An open trough, 25 by 152.4 mm, holds the two live bars of three outlets and needs a lid, 50,000 a year, that insulates to V-0, holds bars and wires down, and backs the outlets' shutters. Depths are from the trough's rim: the bars' upper faces lie 16.7 mm down, 6.7 mm either side of the middle, and can be pulled up with 27 N each at an outlet; 2.9 mm wires lie in end notches with their centres 12 mm down; end lugs 5 mm wide stand out 1.8 mm and reach 9 mm down. In front of the rim, the shutter chambers end at 1.3 mm and the shutters' backs, 26 by 6 mm, lie at 2.4 mm; these must pass when tilted 3° but catch when one pin tips them fully. Outlets follow at 43 mm, each with pins 19 mm apart on a 45° line and 5.8 mm posts that pass 17.5 mm above and below its centre.

Moulded in PC V0, a single 1.2 mm plate covers the trough from end to end, so no seam crosses the live bars.

Toward the shutters it has a ridge 1.2 mm high at each outlet, on which the shutter slides and rocks. Beside it stand blocks 0.55 mm high: a 3° tilt clears them, while a full tilt of about 5.5° drops the wing in front of them.

Toward the bars, posts of 3 by 1.8 mm end 0.2 mm above the metal and stop a plug from lifting it; 27 N on the 3.9 mm² of a drafted tip is 7 MPa. Tongues close the end notches to 2.5 mm and so grip the 2.9 mm wires.

Two hooks with 0.6 mm barbs snap under the lugs. Over 9 mm of arm the strain is 1.5 x 1.2 x 0.6 / 9² = 1.3 %, which PC bears. Windows above the barbs let the mould form them without slides.

The model, in CadQuery:

```python
"""Shutter plate. It shuts the carrier from end to end. Its face toward the shutters lies on z = 0."""

from math import cos, radians, tan
import cadquery as cq

DRAFT = 0.6  # degrees, on hidden and guiding faces
RIB = 1.3  # inner walls and ribs
SHUT_OFF = 3.5  # degrees, where the halves of a mould pass each other
BARB = 0.6  # of snap arms
BOSS = 5.8
PITCH = 43
TURN = 45
ROW = [-PITCH, 0, PITCH]
WELL_DEEP = 17.5
WELL_WALL = 1.5
PINS, PIN_HOLE = 19, 5.5
DIAGONAL = (0, 0, -TURN)  # x through the pin holes, y along the shutters' slide
POLE_X = PINS / 2 * cos(radians(TURN))
FLOOR_Z = WELL_DEEP + WELL_WALL
POST_Y = 17.5
WING_W = 6
SHUTTER_T = 7.3
SHUTTER_Z = FLOOR_Z + 0.4 + SHUTTER_T
ROCK, BLOCK_H, PLATE_T = 1.2, 0.55, 1.2  # the shutter rocks on a ridge: 3 degrees pass the stop blocks, one pin alone tilts it 5.5
PLATE_Z = SHUTTER_Z + ROCK
BLOCKS = (PINS + 3.2, WING_W + 2.2)  # between the plate's stop blocks
RIM_Z = PLATE_Z + PLATE_T
CARRIER_W = 25
CARRIER_L = 152.4
BED_Z = 46.3
LUG_W, LUG_OUT, LUG_H = 5, 1.8, 9  # on the carrier's ends, for the plate's hooks
HOOK_Y = CARRIER_L / 2 + LUG_OUT
CORE_D, CORE_GRIP = 2.9, 2.5  # a core, and the gap in which carrier and plate grip it
NOTCHES = (2 * POLE_X, CARRIER_L - RIB)
BAR_T = 0.5
EYE_Z = 5.2
TOWERS = [(0, y + side * POST_Y) for y in ROW for side in (-1, 1)]

catch = PLATE_T + LUG_H + 0.05
root = HOOK_Y + (catch - PLATE_T) * tan(radians(SHUT_OFF))
window_y = (root + CARRIER_L / 2) / 2

plate = (
    cq.Workplane("XY")
    .rect(CARRIER_W, 2 * (root + PLATE_T))
    .extrude(PLATE_T)
    .edges("|Z")
    .fillet(1.8)
)
openings = (
    cq.Workplane("XY")
    .pushPoints(TOWERS)
    .circle(BOSS / 2 + 0.1)
    .extrude(PLATE_T)
    .pushPoints([(side * POLE_X, y - side * POLE_X) for y in ROW for side in (-1, 1)])
    .circle(PIN_HOLE / 2)
    .extrude(PLATE_T)
)
windows = (  # over the barbs
    cq.Workplane("XY")
    .pushPoints([(0, -window_y), (0, window_y)])
    .rect(LUG_W + 2, root - CARRIER_L / 2)
    .extrude(PLATE_T)
)
plate = plate.cut(openings).cut(windows)

for y in ROW:
    shutter = cq.Workplane("XY", origin=(0, y, 0)).transformed(rotate=DIAGONAL)
    # the ridges on which the shutters rock
    plate = plate.union(shutter.rect(1.5, 21).extrude(-ROCK))
    # blocks that stop a shutter which one pin has tilted
    plate = plate.union(shutter.rarray(*BLOCKS, 2, 2).rect(3, 1.5).extrude(-BLOCK_H))

posts = (  # posts that hold the bars down
    cq.Workplane("XY", origin=(0, 0, PLATE_T))
    .pushPoints([(side * POLE_X, y + side * 10) for y in ROW for side in (-1, 1)])
    .rect(3, 1.8)
    .extrude(BED_Z - BAR_T - RIM_Z - 0.2, taper=DRAFT)
)
tongues = (  # tongues that shut the carrier's notches on the wires
    cq.Workplane("XY", origin=(0, 0, PLATE_T))
    .rarray(*NOTCHES, 2, 2)
    .rect(CORE_D - 0.1, RIB + 0.2)
    .extrude(BED_Z - EYE_Z - CORE_GRIP / 2 - RIM_Z, taper=DRAFT)
)
hook = (
    cq.Workplane("YZ")
    .polyline([
        (root, PLATE_T), (root + PLATE_T, PLATE_T), (HOOK_Y + PLATE_T - 0.2, catch + 2), (HOOK_Y, catch + 2), (HOOK_Y - BARB, catch + 0.5),
        (HOOK_Y - BARB, catch), (HOOK_Y, catch),
    ])
    .close()
    .extrude(LUG_W / 2, both=True)
)
plate = plate.union(posts).union(tongues).union(hook).union(hook.mirror("XZ"))

result = plate
```
